Eighteen times in each robot a servo shaft must drive a 3 mm plate. Design the coupling between them; at 800 robots that is 14,400 a year.

Datum: the face against the plate, z = 0, with the servo below.

- Shaft: 25 teeth, 5.9 mm over the tips and 5.4 mm at the roots. Its end is at z = -1.5 and has an M3 thread.
- A fixed collar, 13 mm across, surrounds the shaft up to z = -5.4. The coupling must not rub on it.
- Plate: four 3.2 mm holes on a 14 mm circle and a 7 mm hole in the middle. M3 x 6 screws come through from the far side.

The servo stalls at 1.47 N m, in both directions. The joint is taken apart now and then to reset its zero.

The teeth decide this part. Stalled, the shaft pushes with 1470 / 2.85 = 516 N at its spline. I turn the horn from aluminium 6061-T6 and broach 25 teeth with 0.05 mm of play. They bear over 2.3 mm of length, so the flanks see about 516 / (25 x 0.225 x 2.3) = 40 MPa.

A broach in a blind hole needs somewhere to run out, so a groove 0.7 mm wide lies behind the teeth. A web of 1.5 mm closes the hole, and the centre screw clamps it on the shaft's end.

The hub is 9 mm across and the whole horn 5 mm high, which leaves 0.4 mm over the collar. The flange is 20 mm across and 3 mm thick. With the 3 mm plate it uses an M3 x 6 screw fully, and the screw's tip ends flush with the back. A 0.5 mm lead-in helps the horn onto the shaft.

The model, in CadQuery:

```python
"""Horn."""

import math
import cadquery as cq

M3_HOLE = 3.2
SPLINE_TEETH = 25
SPLINE_D = 5.9
SPLINE_ROOT = 5.4
SPLINE_PLAY = 0.05
HORN_D, HORN_T, HUB_D, HORN_H, HORN_WEB, HORN_CHAMFER = 20, 3, 9, 5, 1.5, 0.3  # hub and web
HORN_PCD = 14
HUB_FILLET = 0.5
SOCKET_LEAD, UNDERCUT_D, UNDERCUT_W = 0.5, 6.4, 0.7  # lead-in, and the groove that the broach runs out in
HORN_HOLES = [(HORN_PCD / 2 * x, HORN_PCD / 2 * y) for x, y in ((1, 0), (0, 1), (-1, 0), (0, -1))]


def spline_points(play=0.0):
    radii = ((SPLINE_D + play) / 2, (SPLINE_ROOT + play) / 2)
    step = math.pi / SPLINE_TEETH
    return [(radii[k % 2] * math.cos(k * step), radii[k % 2] * math.sin(k * step)) for k in range(2 * SPLINE_TEETH)]


c, bore = HORN_CHAMFER, (SPLINE_ROOT + SPLINE_PLAY) / 2
horn = (
    cq.Workplane("XZ")
    .moveTo(M3_HOLE / 2, 0)
    .lineTo(M3_HOLE / 2, -HORN_WEB)
    .lineTo(UNDERCUT_D / 2, -HORN_WEB)
    .lineTo(UNDERCUT_D / 2, -HORN_WEB - UNDERCUT_W)
    .lineTo(bore, -HORN_WEB - UNDERCUT_W)
    .lineTo(bore, SOCKET_LEAD - HORN_H)
    .lineTo(bore + SOCKET_LEAD, -HORN_H)
    .lineTo(HUB_D / 2 - c, -HORN_H)
    .lineTo(HUB_D / 2, c - HORN_H)
    .lineTo(HUB_D / 2, -HORN_T - HUB_FILLET)
    .tangentArcPoint((HUB_FILLET, HUB_FILLET))
    .lineTo(HORN_D / 2 - c, -HORN_T)
    .lineTo(HORN_D / 2, c - HORN_T)
    .lineTo(HORN_D / 2, -c)
    .lineTo(HORN_D / 2 - c, 0)
    .close()
    .revolve(360, (0, 0, 0), (0, 1, 0))
)
socket = (
    cq.Workplane("XY", origin=(0, 0, -HORN_H))
    .polyline(spline_points(SPLINE_PLAY))
    .close()
    .extrude(HORN_H - HORN_WEB - UNDERCUT_W)
)
holes = cq.Workplane("XY").pushPoints(HORN_HOLES).circle(3 / 2).extrude(-HORN_H)

result = horn.cut(socket).cut(holes)
```
